This is the housing of one half of a hinged induction clamp that closes through a bearing at up to 200 °C. Datum: pole plane z 0, hinge end x 0, mid-plane y 0, mm.
- Ferrite U: limb leg 14 diameter at x 102; wound leg 21 × 19 at x 21.5, its coil former 29 × 27 from z 1.9; yoke 25 wide, x 11 to 110, z 27.75 to 39.25. Poles must touch before housings.
- Bearing: 20 bore over the limb; rings 50 deep between limb and coil, reaching z 21.5.
- Hinge: 4.92 pin at x −6.5, z 0, gripping 29.3. The other jaw's lugs fill |y| 8.6 to 11.6. It opens 35°, then strikes your end at z 15 with 580 N.
- Two sleeved leads, 2.9 apart, cross the hinge and need slack.
- Cable: its sleeve's neck, 8 wide, passes the end from z 33 up to the lid.
- Lid: 114 × 32 at z 42.4.

Potted inside. 2,000 a year.

The jaw is a cup, open towards the lid, so coil and core drop in and the mould pulls straight, but for one slide at the hinge end, which shapes the outside of the wall above the lugs. PPS with 40% glass stands the hot ring, and being plastic it makes no shorted turn round the limb.

The limb is the tight spot. It is 19.5 mm across at the root and, with 0.75° of draft, 18.8 mm at the pole. A 1.2 mm wall leaves a 16.4 mm bore there, so the 14 mm leg has about 1.2 mm all round for potting and for error in the fired core. Most other walls are 1.6 mm. Limb and coil block stop at z 0.3, so the poles meet first.

Two lugs, from 11.9 to 14.4 mm off centre, sit outside the other jaw's. Their 5 mm holes are finished in line after moulding. The end wall is thickened to 2.8 mm behind lugs and stop, except where a funnel runs through it: 20.5 mm wide at the mouth, where the leads bow, and 6 mm at its neck. The cable slot is open to the rim, so the cable drops in.

The model, in FreeCAD:

```python
"""Fixed jaw."""

import FreeCAD as App
import Part
from FreeCAD import Vector
from math import cos, radians, sin, sqrt, tan

JAW_L, JAW_T, JAW_H, JAW_R, JAW_DRAFT = 114, 32, 44, 4, 0.75
BLOCK_L, THROAT, LIMB_X, LIMB_D, POLE_PROUD = 38.5, 26, 102, 19.5, 0.3  # the limb passes an ISO 15 bore of 20
JAW_WALL, LIMB_WALL, HINGE_WALL, BOND = 1.6, 1.2, 3.4, 0.15
COIL_LEG = (21, 19)
COIL_LEG_R = 4
COIL_X = 21.5
YOKE_Z, COIL_Z, LID_Z = THROAT + JAW_WALL + BOND, POLE_PROUD + JAW_WALL, JAW_H - JAW_WALL
WELL_X, WELL_H, WELL_MOUTH, WELL_NECK, WELL_WALL = 4, 25, (3.5, 20.5), (3, 6), 1
LINK_Y = 7
HINGE_X, LUG_R, LUG_RISE = -6.5, 5.5, 22
FIXED_LUGS = (11.9, 14.4)
PIN_BORE = 5
CABLE_Z = 37
SLEEVE_NECK = 8


def slant(height, angle):
    return height * tan(radians(angle))


def rounded_rectangle(length, width, radius, center):
    """A horizontal wire around its center."""
    a, b = length / 2 - radius, width / 2 - radius
    corners = ((a, b), (-a, b), (-a, -b), (a, -b))
    arcs = [
        Part.makeCircle(radius, center + Vector(x, y, 0), Vector(0, 0, 1), 90 * i, 90 * i + 90)
        for i, (x, y) in enumerate(corners)
    ]
    edges = []
    for i, arc in enumerate(arcs):
        following = arcs[(i + 1) % 4]
        edges += [arc, Part.makeLine(arc.Vertexes[-1].Point, following.Vertexes[0].Point)]
    return Part.Wire(edges)


def drafted_block(length, bottom, inset):
    """A block hanging from the rim, narrowing downwards."""
    wires = []
    for z in (bottom, JAW_H):
        d = inset + slant(JAW_H - z, JAW_DRAFT)
        wires.append(rounded_rectangle(length - 2 * d, JAW_T - 2 * d, JAW_R - d, Vector(length / 2, 0, z)))
    return Part.makeLoft(wires, True, True)


def half_space(point, normal):
    """A large box on the side of a plane that the normal points to."""
    size = 400
    box = Part.makeBox(size, size, size, Vector(-size / 2, -size / 2, 0))
    return box.transformed(App.Placement(point, App.Rotation(Vector(0, 0, 1), normal)).toMatrix())


def jaw_body(inset=0):
    bottom = THROAT + inset
    yoke = drafted_block(JAW_L, bottom, inset)
    yoke = yoke.makeFillet(3 - inset, [e for e in yoke.Edges if e.CenterOfMass.z < bottom + 0.01])
    coil_block = drafted_block(BLOCK_L, POLE_PROUD + inset, inset)
    r = LIMB_D / 2 - inset * LIMB_WALL / JAW_WALL
    limb = Part.makeCone(r - slant(YOKE_Z, JAW_DRAFT), r, YOKE_Z, Vector(LIMB_X, 0, POLE_PROUD))
    return yoke.fuse(coil_block).removeSplitter().fuse(limb).removeSplitter()


def hinge_lugs(inner, outer):
    hinge = Vector(HINGE_X, 0, 0)
    top = Vector(2, 0, LUG_RISE)
    tangent = Vector(LUG_R * cos(radians(155)), 0, LUG_R * sin(radians(155)))
    along = (top - hinge - tangent).normalize()
    start = hinge + tangent - along * (2 * tangent.dot(along))  # where the back leaves the round
    end = Vector(HINGE_X + sqrt(LUG_R**2 - POLE_PROUD**2), 0, POLE_PROUD)
    arc = Part.Arc(start, Vector(HINGE_X, 0, -LUG_R), end).toShape()
    back = Part.makePolygon([end, Vector(2, 0, POLE_PROUD), top, start])
    lug = Part.Face(Part.Wire([arc] + back.Edges)).extrude(Vector(0, JAW_T, 0))
    for y, side in ((inner, 1), (outer, -1)):  # drafted for both the cavity and the slide
        normal = Vector(slant(1, JAW_DRAFT), side, slant(1, JAW_DRAFT))
        lug = lug.common(half_space(Vector(HINGE_X, y, 0), normal))
    return lug.fuse(lug.mirror(Vector(0, 0, 0), Vector(0, 1, 0)))


def leg_outline(margin=0):
    """The core's wound leg, grown by a margin."""
    return rounded_rectangle(
        COIL_LEG[0] + 2 * margin, COIL_LEG[1] + 2 * margin, COIL_LEG_R + margin, Vector(COIL_X, 0, 0)
    )


def link_well():
    """A funnel outside the potted room: it leads the link in, and its slack bows across the mouth."""
    wires = []
    for z, y, (depth, width) in ((0, 0, WELL_MOUTH), (WELL_H, LINK_Y, WELL_NECK)):
        wires.append(rounded_rectangle(depth, width, depth / 2 - 0.1, Vector(WELL_X, y, z)))
    return Part.makeLoft(wires, True, True)


def coil_room():
    wires = []
    for z, y, (depth, width) in ((0, 0, WELL_MOUTH), (WELL_H, LINK_Y, WELL_NECK)):  # wall of the well
        wires.append(
            rounded_rectangle(
                2 * (WELL_X + WELL_WALL) + depth, width + 2.4 * WELL_WALL, depth / 2, Vector(0, y, z)
            )
        )
    room = jaw_body(JAW_WALL).cut(Part.makeLoft(wires, True, True))

    # backs the lugs and the stop
    top = HINGE_WALL - slant(LUG_RISE, JAW_DRAFT)
    profile = Part.makePolygon([
        Vector(-HINGE_WALL, -JAW_T / 2, 0),
        Vector(HINGE_WALL, -JAW_T / 2, 0),
        Vector(top, -JAW_T / 2, LUG_RISE),
        Vector(-top, -JAW_T / 2, LUG_RISE),
        Vector(-HINGE_WALL, -JAW_T / 2, 0),
    ])
    return room.cut(Part.Face(profile).extrude(Vector(0, JAW_T, 0))).removeSplitter()


def jaw(lugs):
    part = jaw_body().fuse(hinge_lugs(*lugs)).removeSplitter()
    part = part.cut(coil_room()).cut(link_well())
    part = part.cut(half_space(Vector(0, 0, LID_Z), Vector(0, 0, 1))).removeSplitter()

    mouth = []
    for e in part.Edges:
        c = e.CenterOfMass
        if abs(c.z - POLE_PROUD) < 0.01 and abs(c.x - WELL_X) < 2.5 and abs(c.y) < 11:
            mouth.append(e)
    part = part.makeFillet(0.8, mouth)  # the link slides over this edge

    part = part.cut(Part.Face(leg_outline(1)).extrude(Vector(0, 0, COIL_Z)))
    pin = Part.makeCylinder(PIN_BORE / 2, 2 * JAW_T, Vector(HINGE_X, -JAW_T, 0), Vector(0, 1, 0))
    return part.cut(pin)


def cable_slot():
    bottom = CABLE_Z - SLEEVE_NECK / 2
    return Part.makeBox(
        3 * JAW_WALL, SLEEVE_NECK, LID_Z - bottom, Vector(-1.5 * JAW_WALL, -SLEEVE_NECK / 2, bottom)
    )


result = jaw(FIXED_LUGS).cut(cable_slot()).removeSplitter()
Part.show(result)
```
